The operator of a 40 W CO2 laser engraver watches the work through an opening in the lid. The pane that closes this opening must pass visible light and stop scattered laser light of 10.6 µm.

Measured from the middle of the opening:

- The opening is 300 x 182 mm with corners of 10, in a steel lid 1 mm thick. The pane lies against the lid's inner face.
- The lid has six holes for M4 screws, at x = -161, 0 and 161 and y = -100.5 and 100.5.
- Flat room inside the lid: 440 x 280 mm.
- The work lies at least 130 mm below the pane, so only spread-out light reaches it.
- Temperature may change by 30 °C between fitting and use.
- Yearly need: 1,200.

Clear acrylic answers both optical needs: it is transparent to the eye and absorbs 10.6 µm light in its surface. It also cuts cleanly on a laser, with no tooling. I take 3 mm sheet, about 0.26 kg for the pane.

At 340 x 220 it overlaps the opening by 20 at the sides and 19 at front and rear. That puts the screws well inside the edge, with 6.5 mm of acrylic left outside the holes at the ends.

The holes are 5 mm for M4 screws. Acrylic grows about 0.07 mm per metre and degree, so over 161 mm and 30 °C an outer hole moves 0.34 mm relative to the middle. The 0.5 mm of play around each screw takes that up; a close hole would load the pane at its edge and start a crack. Corners are rounded to 6.

CAD program (build123d, mm):

```python
"""Window."""

import math
from build123d import *

RIM = 36
LID_X = (RIM + 1, 526)
WINDOW_AT = -171.5
PANE = (340, 220)
PANE_T = 3
WINDOW_PITCH = (161, 201)
UP = (0, 0, 1)
RIGHT = (1, 0, 0)
REAR = (0, 1, 0)


def sin(angle):
    return math.sin(math.radians(angle))


def cos(angle):
    return math.cos(math.radians(angle))


def tan(angle):
    return sin(angle) / cos(angle)


def outline(*corners):
    """A closed sketch through corners (x, y), or (x, y, radius) where they are rounded."""
    points, edges, ends = [Vector(c[0], c[1]) for c in corners], [], []
    for k, (corner, point) in enumerate(zip(corners, points)):
        back, on = (points[k - 1] - point).normalized(), (points[(k + 1) % len(points)] - point).normalized()
        reach = corner[2] / tan(back.get_angle(on) / 2) if len(corner) > 2 else 0
        ends.append((point + back * reach, point + on * reach))
        if reach:
            edges.append(Edge.make_tangent_arc(ends[-1][0], -back, ends[-1][1]))
    edges += [Edge.make_line(a[1], b[0]) for a, b in zip(ends, ends[1:] + ends[:1]) if (a[1] - b[0]).length > 1e-6]
    return Face(Wire(edges))


def span(x0, x1, y0, y1, r=0):
    return outline((x0, y0, r), (x1, y0, r), (x1, y1, r), (x0, y1, r))


def rect(size, centre=(0, 0), r=0):
    return span(centre[0] - size[0] / 2, centre[0] + size[0] / 2, centre[1] - size[1] / 2, centre[1] + size[1] / 2, r)


def disc(d, centre=(0, 0)):
    return Face(Wire.make_circle(d / 2, Plane((*centre, 0))))


def pad(axis, start, end, *sketches, mode=Mode.ADD, frame=Location()):
    """Extrudes sketches along an axis from start to end. They are drawn in y-z, x-z or x-y."""
    plane, way = {"x": (Plane.YZ.offset(start), RIGHT), "y": (Plane.XZ.offset(-start), REAR), "z": (Plane.XY.offset(start), UP)}[axis]
    turned_way = (Location((0, 0, 0), frame.orientation) * Location(way)).position * math.copysign(1, end - start)
    extrude([frame * plane.location * sketch for sketch in sketches], abs(end - start), turned_way, mode=mode)


def cut(axis, start, end, *sketches, frame=Location()):
    pad(axis, start, end, *sketches, mode=Mode.SUBTRACT, frame=frame)


def holes(axis, start, end, d, centres, frame=Location()):
    cut(axis, start, end, *[disc(d, centre) for centre in centres], frame=frame)


def shifted(points, by):
    return [(x + by[0], y + by[1]) for x, y in points]


WINDOW_SCREWS = [(sum(LID_X) / 2 + x * WINDOW_PITCH[0], WINDOW_AT + y * WINDOW_PITCH[1] / 2) for y in (-1, 1) for x in (-1, 0, 1)]

with BuildPart() as pane:
    pad("z", 0, PANE_T, rect(PANE, r=6))
    holes("z", 0, PANE_T, 5, shifted(WINDOW_SCREWS, (-sum(LID_X) / 2, -WINDOW_AT)))

result = pane.part
```
